- Links a diesel engine's piston to its crankpin, 280 mm from centre to centre. The cap that closes the big end is a separate part.
- Load: 186 kN of push at each firing, reversing pull between; 1500 rpm.
- Crankpin: 88 mm, between webs 58 mm apart, with R5 fillets in the corners. Bearing shells: 92 mm outside, 48 wide, each located by a small tang.
- Cap: meets the rod in the plane of the crankpin's axis, and has two reamed 13 mm holes 110 mm apart for M12 bolts with ground shanks. It must return to exactly the same place after service.
- Piston pin: runs in a bush 54 mm outside and 46 long. The piston leaves at least 48 mm for the rod between its bosses.
- The bush gets its oil from the crankpin.
- Hot engine oil all round.
- 360 a year.

Load that reverses every turn calls for forged grain along the rod, and 360 pieces a year carry the dies. The rod is drop-forged in 42CrMo4 with 5° of draft, tempered, then milled at both ends.

The shank is an I-section, 30 mm across with a 12 mm web, which puts the steel where it resists buckling. Near the small end it has about 780 mm² left, so 186,000 / 780 = 240 MPa.

The big end is 57.7 mm wide, 0.3 mm less than the space between the webs. Its side faces are recessed 1.5 mm out to 98 mm diameter; without that, the edges of the 92 mm bore would touch the crankpin's fillets.

The 13 mm reamed holes run on 10 mm into the rod, so the bolts' ground shanks cross the joint and locate the cap. They don't stop it from going on turned end for end, or onto another rod, as the two holes are alike, 55 mm to each side. Each rod therefore has its pair's own number, 5 mm high and 0.4 mm deep, engraved in the outer side of one bolt boss, next to the joint; the program draws a 1. The cap's designer is asked for the same number, of the same size, just across the joint on the same side. Both are engraved before the big end is finish-bored with its cap on. A 5 mm drilling through the web leads oil up to the pin.

CAD program (CadQuery, mm):

```python
"""Connecting rod."""

import math

import cadquery as cq

CAST_FILLET = 2.5


def symmetric(points):
    """An outline from its right half."""
    return [*points, *((-u, v) for u, v in reversed(points)), points[0]]


ROD_LENGTH = 280
BIG_END = 92
SMALL_END = 54
ROD_TANG = 16
ROD_BOLTS = [(0, -55), (0, 55)]

FORGING_DRAFT = 5
ROD_HALVES = (28.85, 23, 15, 6)  # half widths of big end, small end, shank and web
ROD_RELIEF = (98, 1.5)  # diameter and depth, which clear the crankpin's fillets
ROD_BOLT_FIT = 13
ROD_BOLT_SHANK = 45


def both_sides(half):
    """A body on one side of x = 0, together with its mirror image."""
    return half.union(half.mirror("YZ"))


def rod_forging():
    big_half, small_half, shank_half, web_half = ROD_HALVES

    foot = math.sqrt(58**2 - 3.8**2)
    big_end = (
        cq.Workplane("YZ")
        .moveTo(foot, -3.8)
        .threePointArc((0, 58), (-foot, -3.8))
        .close()
        .extrude(big_half, taper=FORGING_DRAFT)
    )

    flank = (
        cq.Sketch()
        .polygon(symmetric([(65, -3.8), (65, 37), (48, 37), (26, 75), (20, ROD_LENGTH - 20)]))
        .vertices("<X or >X")
        .fillet(3)
        .reset()
        .vertices(cq.selectors.BoxSelector((-49, 36, -1), (49, 38, 1)))
        .fillet(10)
        .reset()
        .vertices(cq.selectors.BoxSelector((-27, 74, -1), (27, 76, 1)))
        .fillet(60)
        .reset()
    )
    shank = cq.Workplane("YZ").placeSketch(flank).extrude(shank_half, taper=FORGING_DRAFT)

    eye = (
        cq.Workplane("YZ", origin=(0, 0, ROD_LENGTH))
        .circle(72 / 2)
        .extrude(small_half, taper=FORGING_DRAFT)
    )

    # the hollows where the shank meets the big end and the eye
    at_big_end = cq.selectors.BoxSelector((-16, -1, 30), (16, 1, 40))
    at_eye = cq.selectors.BoxSelector((-16, -25, 240), (16, 25, 255), boundingbox=True)
    body = (
        both_sides(big_end)
        .union(both_sides(shank))
        .union(both_sides(eye))
        .edges(at_big_end + at_eye)
        .fillet(CAST_FILLET)
    )

    # pockets that leave the web
    pocket_outline = (
        cq.Sketch()
        .polygon(symmetric([(18, 78), (13, ROD_LENGTH - 48)]))
        .vertices()
        .fillet(10)
        .reset()
    )
    pocket = (
        cq.Workplane("YZ", origin=(-shank_half, 0, 0))
        .placeSketch(pocket_outline)
        .extrude(shank_half - web_half, taper=2 * FORGING_DRAFT)
        .faces(">X")
        .edges()
        .fillet(4)
    )
    return body.cut(pocket).cut(pocket.mirror("YZ"))


rod = rod_forging()

# big end seat: bore, joint face, reliefs and the notch for the bearing shell's tang
rod = rod.cut(cq.Workplane("YZ").circle(BIG_END / 2).extrude(32, both=True))
rod = rod.cut(cq.Workplane("XY", origin=(0, 0, -8)).rect(64, 140).extrude(8))
relief_start = ROD_HALVES[0] - ROD_RELIEF[1]
relief = (
    cq.Workplane("YZ", origin=(relief_start, 0, 0))
    .circle(ROD_RELIEF[0] / 2)
    .extrude(32 - relief_start)
)
rod = rod.cut(relief).cut(relief.mirror("YZ"))
rod = rod.cut(cq.Workplane("XY").center(ROD_TANG, BIG_END / 2 + 1).circle(5.1 / 2).extrude(5))

# small end bore
rod = rod.cut(
    cq.Workplane("YZ", origin=(0, 0, ROD_LENGTH)).circle(SMALL_END / 2).extrude(30, both=True)
)

# bolt holes
bolt_seats = cq.Workplane("XY", origin=(0, 0, -38)).pushPoints(ROD_BOLTS)
rod = rod.cut(bolt_seats.circle(12 / 2).extrude(82))
rod = rod.cut(bolt_seats.circle(ROD_BOLT_FIT / 2).extrude(ROD_BOLT_SHANK + 3))

# oil drilling to the pin
rod = rod.cut(cq.Workplane("XY").circle(5 / 2).extrude(ROD_LENGTH))

# the pair's number, here a 1, in the drafted side of a bolt boss; the cap needs the same one across the joint
draft = math.radians(FORGING_DRAFT)
number_face = cq.Plane(
    origin=(7.5, 7.5 * math.tan(draft) - 65, 5),
    xDir=(math.cos(draft), math.sin(draft), 0),
    normal=(math.sin(draft), -math.cos(draft), 0),
)
number = [(0.4, -2.5), (0.4, 2.5), (-0.3, 2.5), (-1.6, 1.2), (-1.6, 0.1), (-0.4, 1.3), (-0.4, -2.5)]
rod = rod.cut(cq.Workplane(number_face).polyline(number).close().extrude(0.4, both=True))

result = rod
```
